This hollow shaft joins motor, brake and reducer in a robot's shoulder drive. Volume: 400 a year.

Positions run along the axis from the front bearing's rear face, plus toward the reducer:
- Wave generator, bore 16, pressed on: +25.6 to +31.9.
- Front bearing 17 × 23 × 4: 0 to +4.
- Magnet rotor, bore 33, bonded: −5.3 to −17.3.
- Rear bearing 20 × 27 × 4: −19.3 to −23.3.
- Brake hub, then encoder ring, bores 19.98, pressed on from behind: −23.3 to −35.6.
- Bearing 12 × 18 × 4, bonded inside the rear end: −31.6 to −35.6. It carries a 12 mm cable tube, which runs through the whole shaft at another speed.

Fixed parts leave an 18 mm bore round the shaft from +5 to +20.

Peak motor torque is 0.85 N m, the brake's 0.5 N m, and the reducer's thrust 76 N toward the front or rear. Speed is 3,200 rpm, in grease at the front.

Room sets the diameters, not strength. A 13 mm bore clears the cable tube by 0.5 mm all round, which leaves a 1.5 mm wall under the wave generator. At 0.85 N m that wall sees about 2 MPa in torsion.

I turn the shaft from 42CrMo4 and grind its seats. Steel expands with the bearing rings, so the fits stay as ground. The seats are 16.03 mm for the wave generator, 17.01 for the front bearing and 20.01 for everything behind the rotor. The front seat is the larger, so the bearing slides over the generator's seat without scraping it.

The rotor sits on 32.96 mm, which leaves a gap for the bond, against a 35 mm collar that sets its place. Shoulders of 19.4 and 22.4 mm stop the bearings at their inner rings only.

The rear end is bored to 18.02 mm for the tube's bearing, with a relief behind it. That leaves 1 mm of wall, enough for the brake's 0.5 N m. The whole shaft is 67.5 mm long.

CAD program (FreeCAD, mm):

```python
"""Rotor shaft 20. The front bearing's rear face, from which the positions are given, lies at z = -5.2; plus z is toward the reducer."""

import FreeCAD as App
import Part
from FreeCAD import Vector

LEAD_IN = 0.3
SLIP = 0.02
BOND = 0.04  # play of a bonded seat
PRESS, BEARING_PRESS = 0.03, 0.01  # of a hub and of a ball bearing, on a ground seat

BALL_BEARINGS, BALL_W = {6700: (10, 15), 6701: (12, 18), 6702: (15, 21), 6703: (17, 23), 6704: (20, 27)}, 4
RUNNING_GAP = 0.4
ROLLER_Z = 2.2
RETAINER_T = 4
HOUSING_FACE = ROLLER_Z - RETAINER_T - RUNNING_GAP
WALL_Z = HOUSING_FACE - 3
WINDING_Z = WALL_Z - 0.8
CARRIER_T = 0.8

# The joint module. Its z is the axis, 0 under the middle of the band; the reducer lies above, the motor below.
roller = (40, 65, 10)  # crossed roller bearing: bore, outside, width
gear = (25, 160, 17, 6.3)  # short cup reducer: size, ratio, length, width of the wave generator
motor = (60, 12, 21, 43, 33)  # outside, stack, length over the windings, stator bore, rotor bore
balls = (6703, 6704, 6701)  # bearings at the rotor's front and rear, and on the cable tube's tail
brake = (44, 10, 0.5)  # outside, length, holding torque
tube = (12, 0.75)  # outside, wall

roller_top = ROLLER_Z + roller[2]
hub_top = roller_top - 1
spline_top = hub_top + gear[2]
cam_z = (spline_top - 1.5 - gear[3], spline_top - 1.5)
front_bearing, rear_bearing, tail_bearing = [BALL_BEARINGS[b] for b in balls]
shaft_d = front_bearing[0]
end_d = shaft_d - 1
stack_top = WINDING_Z - (motor[2] - motor[1]) / 2
stack_end = stack_top - motor[1]
shield_z = WINDING_Z - motor[2] - 0.6
brake_z = shield_z - 2
brake_end = brake_z - brake[1]
rear_z = brake_z + 1.1
shaft_end = brake_end - RUNNING_GAP - CARRIER_T


def chamfered(points):
    """An outline from points (d, z); a third number is that corner's chamfer."""
    out = []
    for before, (d, z, *size), after in zip(points[-1:] + points, points, points[1:] + points):
        here = Vector(d / 2, 0, z)
        if size:
            for p in (before, after):
                out.append(here + (Vector(p[0] / 2, 0, p[1]) - here).normalize() * size[0])
        else:
            out.append(here)
    return out


def turned(points):
    """The half section of a round piece, to revolve about z."""
    outline = chamfered(points)
    return Part.Face(Part.makePolygon(outline + outline[:1]))


# The ground diameters: for the wave generator, the front bearing, and all that sits behind the rotor.
end, front, rear = end_d + PRESS, shaft_d + BEARING_PRESS, rear_bearing[0] + BEARING_PRESS

bore, rotor, tail = tube[0] + 1, motor[4], tail_bearing[1] + SLIP
low, high = cam_z
rotor_shaft_section = [
    (bore, high),
    (end, high, LEAD_IN),
    (end, low),
    (front, low, 0.15),
    (front, WALL_Z),
    (shaft_d + 2.4, WALL_Z),
    (rotor + 2, stack_top + 1),
    (rotor + 2, stack_top),
    (rotor - BOND, stack_top),
    (rotor - BOND, stack_end, LEAD_IN),
    (rear_bearing[0] + 2.4, stack_end),
    (rear_bearing[0] + 2.4, rear_z + BALL_W),
    (rear, rear_z + BALL_W),
    (rear, shaft_end, LEAD_IN),
    (tail, shaft_end, 0.2),
    (tail, shaft_end + BALL_W),
    (tail - 1.6, shaft_end + BALL_W),
    (tail - 1.6, shaft_end + BALL_W + 0.5),
    (bore, shaft_end + BALL_W + 0.5),
]

shaft = turned(rotor_shaft_section).revolve(Vector(0, 0, 0), Vector(0, 0, 1), 360)

result = shaft
Part.show(result)
```
